Design the underside of a food chopper's lid: it locks to the bowl and keeps juice out of the drive above. Heights are from the bowl's rim.

- Bowl bore 122.6 mm at the rim, narrowing 2 degrees a side; rim 127.6 mm outside.
- Three lugs in the bore, 120 degrees apart, 9 mm long, reach in to 59.9 mm radius between −4.3 and −7 mm, sloped underneath. Lock within 30 degrees, clockwise, with a click.
- A 14 mm journal passes through the centre; its wheel rests at +3.5 mm. The rotor's top is at −2 mm. Seal: O-ring 14 × 2.
- The upper shell has a 130.6 mm bore, a ring rib landing at +2 mm, and three 6 mm bosses at 42 mm radius ending at +4.6 mm, for ST2.9 × 9.5 pan-head screws.
- Palm load 100 N.
- Moulds: straight slides only. 500,000 a year.

A 2 mm ABS plate, 130 mm across, lies on the bowl's rim and passes the palm's load to it. Its 12 mm skirt enters the bore with 0.3 mm of clearance a side, so splashes run back into the bowl.

Three grooves in the skirt take the lugs. Their open mouths are wider than the lugs, and a 17 degree twist brings each lug over a 0.4 mm detent to a closed end. The groove ends are flared, so that three straight slides can form them.

The central boss bears the journal in a 14.2 mm bore. Above it is a gland 17.5 mm across, which squeezes the O-ring by 0.25 mm. That is more than the 0.1 mm a side the journal can shift, so the seal stays closed all round.

Screw heads are sunk in the underside, and the sockets above locate the shell's bosses. Six ribs stiffen the plate. Notches in its edge drain water outside the bowl.

CAD program (FreeCAD, mm):

```python
"""Lower lid."""

import FreeCAD as App
import Part
from FreeCAD import Vector
from math import asin, cos, degrees, radians, sin, tan

play = 0.15
draft = 0.6
bowl_d = 127
bowl_h = 74
bowl_wall = 2.2
bowl_taper = 2
lugs = 3
lug_l = 9
lug_h = 2.5
lug_drop = 5.5
lug_rise = 1
panel_rise = 0.15
witness = 0.1
flare = 32  # slope of the ends of lugs and grooves; the grooves' slides draw askew
lid_bore_r = 65.3
plate_r, plate_t, skirt_h, skirt_t = lid_bore_r - 2 * play, 2, 12, 3
skirt_r = bowl_d / 2 - bowl_wall - 2 * play
groove_at, groove_h, slide_w = 255, 3, 40  # bayonet grooves
mouth, mouth_lean = (-15.5, -2.4), 4.5  # the groove's open mouth, measured from its middle
locked = 10.5
detent_at = 4.8
detent_bite = 0.4  # the bowl's wall springs out so far as a lug passes
handle_at = 190
screws, screw_r, screw_at, boss_d, boss_z = 3, 42, 60, 6, 4.6
clear_d = 3.2
head_room = (6.2, 2.6)
plate_ribs, rib_t, drains, weep_d = 6, 1.2, 6, 2.4
wall = 1.8
journal_d, journal_play, bearing_z = 14, 0.1, (-1, 3.5)
seal_room = (1.75, 2.6)
origin, up, down = Vector(0, 0, 0), Vector(0, 0, 1), Vector(0, 0, -1)


def polar(r, angle):
    return r * cos(radians(angle)), r * sin(radians(angle))


def lean(height, angle=draft):
    return height * tan(radians(angle))


def wall_r(z):
    """Outside radius of the bowl at height z."""
    return bowl_d / 2 - lean(bowl_h - z, bowl_taper)


def bore_r(z):
    return wall_r(z) - bowl_wall


lug_z = bowl_h - lug_drop - lug_h / 2
lug_r = bore_r(lug_z) - panel_rise - lug_rise
groove_r = lug_r - 4 * play
first_screw = handle_at + screw_at - groove_at


def outline(*corners):
    """A closed wire in the XZ plane through corners (u, v) or (u, v, fillet radius)."""
    points = [Vector(c[0], 0, c[1]) for c in corners]
    count = len(points)
    joints = []
    for i, corner in enumerate(corners):
        point = points[i]
        if len(corner) == 2:
            joints.append((point,))
            continue
        radius = corner[2]
        back = (points[i - 1] - point).normalize()
        ahead = (points[(i + 1) % count] - point).normalize()
        middle = (back + ahead).normalize()
        half = back.getAngle(ahead) / 2
        joints.append((
            point + back * (radius / tan(half)),
            point + middle * (radius / sin(half) - radius),
            point + ahead * (radius / tan(half))))
    edges = []
    for i, joint in enumerate(joints):
        if len(joint) == 3:
            edges.append(Part.Arc(*joint).toShape())
        edges.append(Part.LineSegment(joint[-1], joints[(i + 1) % count][0]).toShape())
    return Part.Wire(edges)


def turned(*corners, angle=360):
    """The outline through corners (r, z), revolved about the z axis."""
    return Part.Face(outline(*corners)).revolve(origin, up, angle)


# Each lug enters a groove's mouth; a clockwise twist takes it over the detent to the closed end.
low, high = bearing_z
bore, seal_r = journal_d / 2 + journal_play, journal_d / 2 + seal_room[0]
foot = skirt_r - lean(skirt_h, bowl_taper)
roof, sill = groove_h / 2 - lug_drop, -groove_h / 2 - lug_drop
stop_x, stop_y = polar(lug_r, locked + degrees((lug_l / 2 - lean(1, flare) + 0.75) / lug_r))
sections = []
for x in (stop_x - 1, skirt_r + 1):
    left, right, end = mouth[0] - lean(x - stop_x, flare), mouth[1] + lean(x - lug_r, flare), stop_y + lean(x - stop_x, flare)
    section = outline((left, -skirt_h - 1), (right, -skirt_h - 1), (right, sill, 2.5), (end, sill, 1.4), (end, roof, 1.4), (left + mouth_lean, roof, 2.5))
    sections.append(section.rotated(origin, up, 90).translated(Vector(x, 0, 0)))
turn = 2 * degrees(asin(slide_w / 2 / skirt_r))
slide = turned((foot - witness, -skirt_h), (foot + 1, -skirt_h), (skirt_r + 1, 0), (skirt_r - witness, 0), angle=turn)
detent = Vector(*polar(lug_r + detent_bite - 2.5, detent_at))
groove = Part.makeLoft(sections, True)
groove = groove.cut(Part.makeCylinder(groove_r, 3 * skirt_h, origin, down))
groove = groove.cut(Part.makeCylinder(2.5, 3 * skirt_h, detent, down))
groove = groove.fuse(slide.rotated(origin, up, -turn / 2))

(head_d, head_h), socket, rim = head_room, boss_d / 2 + play, boss_z + 1.2
seat = turned((0, plate_t), (head_d / 2 + wall + 0.2, plate_t), (head_d / 2 + wall, rim, 0.5), (0, rim))
screw_room = turned(
    (0, 0), (head_d / 2 + 0.1, 0), (head_d / 2, head_h, 0.3), (clear_d / 2, head_h),
    (clear_d / 2, boss_z), (socket, boss_z), (socket + 0.4, rim), (0, rim))

lid = turned(
    (bore, low), (seal_r + wall, low, 0.4), (seal_r + wall, 0, 0.5), (skirt_r - skirt_t, 0, 1), (skirt_r - skirt_t + lean(skirt_h), -skirt_h, 0.5),
    (foot, -skirt_h, 1), (skirt_r, 0), (plate_r, 0), (plate_r, plate_t), (seal_r + wall, plate_t, 0.5), (seal_r + wall, high),
    (seal_r + lean(0.8, 20), high), (seal_r, high - 0.8), (seal_r, high - seal_room[1]), (bore, high - seal_room[1]))
lid = lid.rotated(origin, up, degrees(sum(mouth) / 2 / skirt_r))  # the seam falls in a groove's mouth
for i in range(lugs):
    lid = lid.cut(groove.rotated(origin, up, i * 360 / lugs))

# stiffening ribs, drain notches outside the bowl, and screw seats, whose sockets locate the upper lid's bosses
inset = lean(3, 1)
rib = Part.makeWedge(
    -15, 0, -rib_t / 2, -rib_t / 2 + inset, -15 + inset,
    15, 3, rib_t / 2, rib_t / 2 - inset, 15 - inset)
rib = rib.rotated(origin, Vector(1, 0, 0), 90).translated(Vector(screw_r, 0, plate_t))
ribs = [rib.rotated(origin, up, first_screw + 30 + i * 360 / plate_ribs) for i in range(plate_ribs)]
notches = [
    Part.makeCylinder(weep_d / 2, plate_t, Vector(*polar(plate_r, 30 + i * 360 / drains)))
    for i in range(drains)
]
lid = lid.fuse(ribs).cut(notches)
for i in range(screws):
    place = Vector(*polar(screw_r, first_screw + i * 360 / screws))
    lid = lid.fuse(seat.translated(place)).cut(screw_room.translated(place))

result = lid.removeSplitter()
Part.show(result)
```
